Under a toy robot turns a drum with two driven wheels. This part closes it from below and keeps the axle in when the toy is picked up. Heights are from the floor, x and y from the drum's axis, in mm.
- Drum: 40 outside, 37.2 inside, rim at z 4.7. It turns in a hole of 42.8.
- Posts in the drum: 4.6 across with 1.8 pilot holes, ending at z 7.5, at y ±13.5.
- Axle: 2 mm, along x at z 11. It turns in slots 2.2 wide, open below, in two walls 2 thick at x ±7.4.
- Wheels: 22 across, 5 wide, at x ±11.7.
- A gear of 15.2 diameter turns on the axle between x -5.7 and -2.7.
- The toy's weight presses the axle upward, so this part carries only the wheelset, plus knocks. Hard, smooth floors.
- 100,000 a year.

The gear on the axle comes down to z = 3.4 mm, lower than the drum's rim, so a flat disc won't do. The cover is a 40 mm disc, 1.5 mm thick, with a trough under the gear. The trough is 0.5 mm clear and has a 1 mm wall, which puts its lowest point 1.9 mm above the floor. That is enough for a hard floor and little more.

Two fingers, 1.6 × 2 mm, rise into the open slots and end 0.1 mm under the axle. They keep it in place without rubbing while the wheels carry weight.

Windows of 6.2 × 20 mm let the wheels through with 0.6 mm at each side. A broken ring, 37 mm across, centres the cover in the drum.

Two 2.2 mm tapping screws go up into the posts. Their heads sit in wells, so nothing but the trough stands below the disc. Light duty and a shape full of ribs and pockets make this an ABS moulding.

The part in CadQuery (millimetres):

```python
"""Turret cover."""

from math import radians, tan
import cadquery as cq

UP, DOWN = (0, 0, 1), (0, 0, -1)
DRAFT = 1
CORE_DRAFT = 0.6
THIN = 1.5  # the wall of small pieces
FAR = 60  # reaches through any shell
PLAY = 0.1
SMALL_D = 2.2
SMALL_POST_D = 4.6
SCREW_PLAY = 0.25
TURRET_R = 20
COVER_Z = 3.2
COVER_SCREW_Y = 13.5
COVER_SEAT = 7.5
WHEEL_R = 11
WHEEL_W = 5
WHEEL_X = 11.7
BEARING_X = 7.4
BEARING_T = 2
RUN_D = 2.2
MODULE = 0.5
AXLE_MODULE = 0.7
SHIFT = 0.3
SPINDLE_TEETH = 9
AXLE_CROWN_R = 7.6
CROWN_TOOTH = 2.15  # modules high: the contact ratio stays over 1.1 when a crown has backed off by all its play


def rod(d, start, way, length, draft=0):
    """A round bar, d across at its start, that widens by the draft."""
    start, way = cq.Vector(*start), cq.Vector(*way)
    if draft:
        bar = cq.Solid.makeCone(d / 2, d / 2 + length * tan(radians(draft)), length, start, way)
    else:
        bar = cq.Solid.makeCylinder(d / 2, length, start, way)
    return cq.Workplane(obj=bar)


def crown_reach(pinion, module=MODULE):
    """From the pinion's axis to the foot of the crown's teeth."""
    return module * (pinion / 2 + SHIFT + 1.2)


AXLE_CROWN_X = -crown_reach(SPINDLE_TEETH, AXLE_MODULE)
SKIRT_Z = COVER_Z + THIN


def crown_room(more=0):
    """The room that the axle's crown gear turns in, with 0.5 to spare."""
    spare = 0.5 + more
    return rod(2 * (AXLE_CROWN_R + spare), (AXLE_CROWN_X - THIN - spare, 0, WHEEL_R), (1, 0, 0), THIN + CROWN_TOOTH * AXLE_MODULE + 2 * spare)


below_skirt = cq.Workplane("XY").box(2 * FAR, 2 * FAR, SKIRT_Z, centered=(True, True, False))
cover = (
    rod(2 * TURRET_R, (0, 0, SKIRT_Z), DOWN, THIN, -15)
    .union(crown_room(1).intersect(below_skirt))
    .cut(crown_room())
)

skirt = cq.Workplane("XY", origin=(0, 0, SKIRT_Z))
rim = (  # locates in the drum
    skirt.circle(TURRET_R - THIN)
    .circle(TURRET_R - THIN - 1.1)
    .extrude(1.2)
    .cut(skirt.rect(2 * TURRET_R, 2 * WHEEL_R + 1).extrude(1.2))
)
cover = cover.union(rim)

# Two fingers close the slots under the axle
for x in (-BEARING_X, BEARING_X):
    finger = (
        skirt.center(x, 0)
        .rect(BEARING_T - 4 * PLAY, RUN_D - 2 * PLAY)
        .extrude(WHEEL_R - RUN_D / 2 - SKIRT_Z, taper=CORE_DRAFT)
    )
    cover = cover.union(finger)

for y in (-COVER_SCREW_Y, COVER_SCREW_Y):
    cover = (
        cover.union(rod(SMALL_POST_D + 3.2, (0, y, COVER_SEAT), DOWN, COVER_SEAT - SKIRT_Z, DRAFT))
        .cut(rod(SMALL_D + SCREW_PLAY, (0, y, 0), UP, COVER_SEAT))
        .cut(rod(SMALL_POST_D + 0.3, (0, y, COVER_SEAT - THIN), DOWN, 4, DRAFT))
    )

wheel_slots = (
    skirt.rarray(2 * WHEEL_X, 1, 2, 1)
    .rect(WHEEL_W + 1.2, 20)
    .extrude(-THIN)
    .edges("|Z")
    .fillet(1)
)
cover = cover.cut(wheel_slots)

result = cover
```
